- Sits on the rear end of a robot's bumper rod. It stops the rod's forward travel and presses a touch button when the bumper is pushed.
- Datum: rod axis, with y = 0 at the rear face of the bracket that guides the rod.
- Rod: 4 mm steel, ending at y = 6. That position sets where the bumper's front end lies, so it must repeat without measuring.
- Bracket: flat face with a 4.2 mm hole for the rod. The collar rests on it.
- Button: 5 mm diameter, tip at y = 8, centred 4 mm sideways and 0.5 mm above the axis. It pushes back with about 1 N.
- The deck is 8.5 mm below the axis.
- Pupils remove it with a small key. 3,000 a year.

A cap does both jobs: its open end rests on the bracket and its closed end presses the button. It is turned from 6061-T6 bar, 8 mm long, then cross drilled and tapped.

The rod bottoms in a blind 4.1 mm bore, 6 mm deep, so its position comes from the part and not from a gauge. That leaves a closed face 2 mm thick.

The button's centre is 4.03 mm off the axis. With a 10 mm diameter and 0.4 mm chamfers the flat face reaches 4.6 mm, so it covers that centre. An 8 mm collar would reach only 3.6 mm and push on one side of the button.

An M3 set screw enters at half the bore's depth. The wall there is 2.95 mm, about six threads. The bore's mouth has a 0.3 mm chamfer to lead the rod in.

The part in FreeCAD (millimetres):

```python
"""Bumper collar. The forward stop, a cap on the rod's end; its closed face, on z = 0, presses the touch button.

The open end, on z = 8, lies at the brief's y = 0. BUMPER_Y and COLLAR_Y count from the middle of the bracket instead.
"""

import FreeCAD as App
import Part
from FreeCAD import Vector

ROD_D = 4
ROD_L = 55
BUMPER_Y = -31
GUIDE_L = 36
COLLAR_Y = GUIDE_L / 2
COLLAR_D, COLLAR_L, ROD_BORE, EDGE, LEAD_IN = 10, 8, 4.1, 0.4, 0.3
COLLAR_DEPTH = BUMPER_Y + ROD_L - COLLAR_Y  # the rod bottoms in the collar, and its front end is at BUMPER_Y
COLLAR_SCREW_Z = COLLAR_L - COLLAR_DEPTH / 2

collar = Part.makeCylinder(COLLAR_D / 2, COLLAR_L)
collar = collar.makeChamfer(EDGE, [e for e in collar.Edges if isinstance(e.Curve, Part.Circle)])
collar = collar.cut(Part.makeCylinder(ROD_BORE / 2, COLLAR_DEPTH, Vector(0, 0, COLLAR_L), Vector(0, 0, -1)))
mouth = [
    e for e in collar.Edges
    if isinstance(e.Curve, Part.Circle) and e.Curve.Radius < ROD_D and e.CenterOfMass.z > COLLAR_L - 0.01
]
collar = collar.makeChamfer(LEAD_IN, mouth)
collar = collar.cut(Part.makeCylinder(3 / 2, COLLAR_D, Vector(0, 0, COLLAR_SCREW_Z), Vector(0, -1, 0)))

result = collar
Part.show(result)
```
